Your part is the folding propeller blade for the drone's anticlockwise rotors (seen from above), two to a rotor and 1,800 a year.

It pivots on an upright bush of 9.95 mm, 37 mm from the shaft, and swings 90° either way. PTFE washers, 26 mm across, hold its root above and below, 12 mm apart. A hub post stands toward the shaft, 16.3 mm from the pivot.

The next rotor's shaft is 1,000 mm away, and tips must pass with at least 100 mm between them. In hover at 2,800 rpm each blade should lift 52 N for 2.2 N m. The top speed is 4,400 rpm, where it may lift 137 N. It flies in spray and is washed daily, and its stiffness must not change when it is wet.

The twisted shape and the number call for injection moulding. PPS with 40 % glass is stiff and takes up hardly any water.

The blade reaches 403 mm from the pivot, 440 from the shaft, so tips clear by 120 mm. The chord peaks at 78 mm, 113 mm out. The twist falls to about 11° at three quarters of the radius: 2π x 330 x tan 11.2° = 410 mm of pitch.

At 4,400 rpm the blade pulls on its bush with an estimated 5.2 kN. The root is therefore an eye 32 mm across and 12 mm thick with a 10.2 mm bore. Solid, it would sink and void. Grooves from both faces leave two loops joined by a 3 mm web, and the loops run on into the shank as ribs, cored from below under a smooth 4.2 mm top. The peak at the bore is calculated at 93 MPa, half the material's strength, and needs a spin test.

CAD program (build123d, mm):

```python
"""Blade CCW."""

import math
from functools import cache
from build123d import *

def sin(angle):
    return math.sin(math.radians(angle))


def tan(angle):
    return math.tan(math.radians(angle))


ROOT_R = 16
ROOT_T = 12
ROOT_DRAFT = 2
BUSH_D = 10
EYE_PLAY = 0.2
BLADE_ROWS = ((3, 15.2, 30.4, 0, 0, 11, 0.95), (16, 16, 32, 0, 0, 11, 0.95), (26, 16.5, 36, 2, 6, 10.2, 0.9), (48, 18, 48, 7.7, 18, 7.4, 0.8),
              (78, 21, 67, 11.5, 21, 4.6, 0.7), (113, 23, 78, 12, 19.5, 4.6, 0.6), (163, 23, 74, 10, 16, 4.5, 0.4), (233, 22, 62, 8, 13, 4.4, 0.15),
              (303, 21, 51, 7.5, 11, 3.6, 0.15), (355, 20, 43, 7.5, 10, 2.6, 0.15), (372, 17, 38, 7, 10, 2.3, 0.15), (388, 4, 23, 4.5, 10, 1.9, 0.2),
              (403, -10, 7, 2, 10, 1.4, 0.3))
BLADE_CAMBER, CAMBER_FROM = 0.13, 78  # symmetric at the pivot; the back grows fuller along the shank, up to this station
TRAILING_EDGE = 0.9
EYE_WALL, EYE_WEB, SHANK_ROOF, GROOVE_CORNER, GROOVE_DRAFT = 3.9, 3, 4.2, 1.2, 1
GROOVE_ROWS = ((11, 12.4, 8.7, 5.5, -5.5, -8.7, -12.4), (26, 13, 8.7, 5.5, -5.8, -9, -15), (48, 14.4, 6.8, 3.6, -8.2, -11.4, -21.5),
               (72, 15.5, 3.8, 0.6, -11.2, -14.4, -26))


def half_section(points, axis="Z"):
    """The face to revolve, from (radius, place along the axis)."""
    return Face(Wire.make_polygon([(r, 0, h) if axis == "Z" else (h, r, 0) for r, h in points]))


def sharp_corners(sketch, outside):
    """An outline's outside corners, or its inside ones."""
    face, edges, found = sketch.faces()[0], sketch.edges(), []
    tips = [(edge @ 0, edge % 0) for edge in edges] + [(edge @ 1, -(edge % 1)) for edge in edges]
    for corner in sketch.vertices():
        between = sum((way for at, way in tips if (at - Vector(corner)).length < 1e-4), Vector())
        if between.length > 0.02 and face.is_inside(Vector(corner) + between.normalized() * 0.05) == outside:
            found.append(corner)
    return found


def blade_row(x):
    """The blade's sizes at x, on curves through the rows that never overshoot them."""
    rates = [[(v - u) / (b[0] - a[0]) for u, v in zip(a, b)] for a, b in zip(BLADE_ROWS, BLADE_ROWS[1:])]
    slopes = [rates[0], *([2 * p * q / (p + q) if p * q > 0 else 0 for p, q in zip(a, b)] for a, b in zip(rates, rates[1:])), rates[-1]]
    k = min(sum(row[0] <= x for row in BLADE_ROWS[1:]), len(rates) - 1)
    step = BLADE_ROWS[k + 1][0] - BLADE_ROWS[k][0]
    t = (x - BLADE_ROWS[k][0]) / step
    return [(1 + 2 * t) * (1 - t) ** 2 * a + t * (1 - t) ** 2 * step * p + t * t * (3 - 2 * t) * b + t * t * (t - 1) * step * q
            for a, b, p, q in zip(BLADE_ROWS[k], BLADE_ROWS[k + 1], slopes[k], slopes[k + 1])]


BLADE_STATIONS = [blade_row(BLADE_ROWS[0][0] + (BLADE_ROWS[-1][0] - BLADE_ROWS[0][0]) * sin(2.5 * k) ** 2) for k in (0, *range(2, 37))]


def chord_line(row, share, hand):
    """The point at that share of the chord behind the leading edge."""
    x, lead, chord, rise, twist, *_ = row
    return Vector(x, hand * (lead - share * chord), rise - share * chord * tan(twist))


def blade_side(row, hand, side):
    """The back (1) or the flatter underside (-1) of a section, from the leading edge to the blunt trailing edge."""
    rise, edge = row[5] * (side * 2 / 3 + BLADE_CAMBER * min(1, (row[0] / CAMBER_FROM) ** 2)), side * TRAILING_EDGE / 2
    return Edge.make_bezier(*(chord_line(row, share, hand) + Vector(0, 0, z) for share, z in ((0, 0), (0, rise), (row[6], rise - edge / 3), (1, edge))))


def aerofoil(row, hand):
    back, under = blade_side(row, hand, 1), blade_side(row, hand, -1)
    return Wire([back, Edge.make_line(back @ 1, under @ 1), under])


def under_roof(row, hand):
    """All of a section that lies more than a wall under the back."""
    roof = Pos(0, 0, -SHANK_ROOF) * blade_side(row, hand, 1)
    nose, tail = roof @ 0, roof @ 1
    return Wire([roof, *Wire.make_polygon([tail, (tail.X, tail.Y, -2 * ROOT_T), (nose.X, nose.Y, -2 * ROOT_T), nose], close=False).edges()])


EYE_BORE = BUSH_D + EYE_PLAY
INNER_LOOP_R = EYE_BORE / 2 + EYE_WALL


def eye_groove():
    with BuildSketch() as groove:
        Circle(ROOT_R - EYE_WALL)
        Circle(INNER_LOOP_R, mode=Mode.SUBTRACT)
        Rectangle(ROOT_R, 2 * GROOVE_ROWS[0][2], align=(Align.MIN, Align.CENTER), mode=Mode.SUBTRACT)
        fillet(sharp_corners(groove.sketch_local, True), GROOVE_CORNER / 2)
    return groove.sketch


def shank_grooves(hand):
    with BuildSketch() as grooves:
        for k in (1, 3, 5):
            front, back = ([(row[0], hand * row[edge]) for row in GROOVE_ROWS] for edge in (k, k + 1))
            Polygon(*(back + front[::-1])[::hand], align=None)
        Rectangle(2 * GROOVE_ROWS[0][0], 2 * GROOVE_ROWS[0][3])
        Circle(INNER_LOOP_R, mode=Mode.SUBTRACT)
        split(bisect_by=Plane.YZ)
        fillet(grooves.vertices().filter_by(lambda v: v.X < ROOT_R or v.X > GROOVE_ROWS[-2][0] + 1), GROOVE_CORNER)
    return grooves.sketch


@cache
def blade(hand):
    """880 across, 410 pitch at three quarters of the radius. The origin is the middle of the pivot; hand 1 turns anticlockwise seen from above.

    At 4,400 rpm it pulls with 5.2 kN: 25 MPa in the eye and the shank, and 93 at the bore's side, half of what the plastic bears.
    1 N m twists it by 3.6 degrees, and it flutters from about 5,200 rpm.
    """
    h, r = ROOT_T / 2, ROOT_R - ROOT_T / 2 * tan(ROOT_DRAFT)
    foil = Solid.make_loft([aerofoil(row, hand) for row in BLADE_STATIONS])
    shank = Solid.make_loft([under_roof(row, hand) for row in BLADE_STATIONS if row[0] < CAMBER_FROM])
    with BuildPart() as cores:
        extrude(Plane.XY.offset(-ROOT_T) * shank_grooves(hand), 2 * ROOT_T, taper=GROOVE_DRAFT)
        add(shank, mode=Mode.INTERSECT, clean=False)
    with BuildPart() as part:
        add(foil)
        revolve(Rot(0, 0, 180) * half_section([(0, -h), (r, -h), (ROOT_R, 0), (r, h), (0, h)]), clean=False)
        add(cores.part, mode=Mode.SUBTRACT, clean=False)
        for side in (1, -1):
            extrude(Plane((0, 0, side * h), x_dir=(1, 0, 0), z_dir=(0, 0, -side)) * eye_groove(), h - EYE_WEB / 2, taper=GROOVE_DRAFT, mode=Mode.SUBTRACT, clean=False)
        Hole(EYE_BORE / 2)
    return part.part


result = blade(1)
```
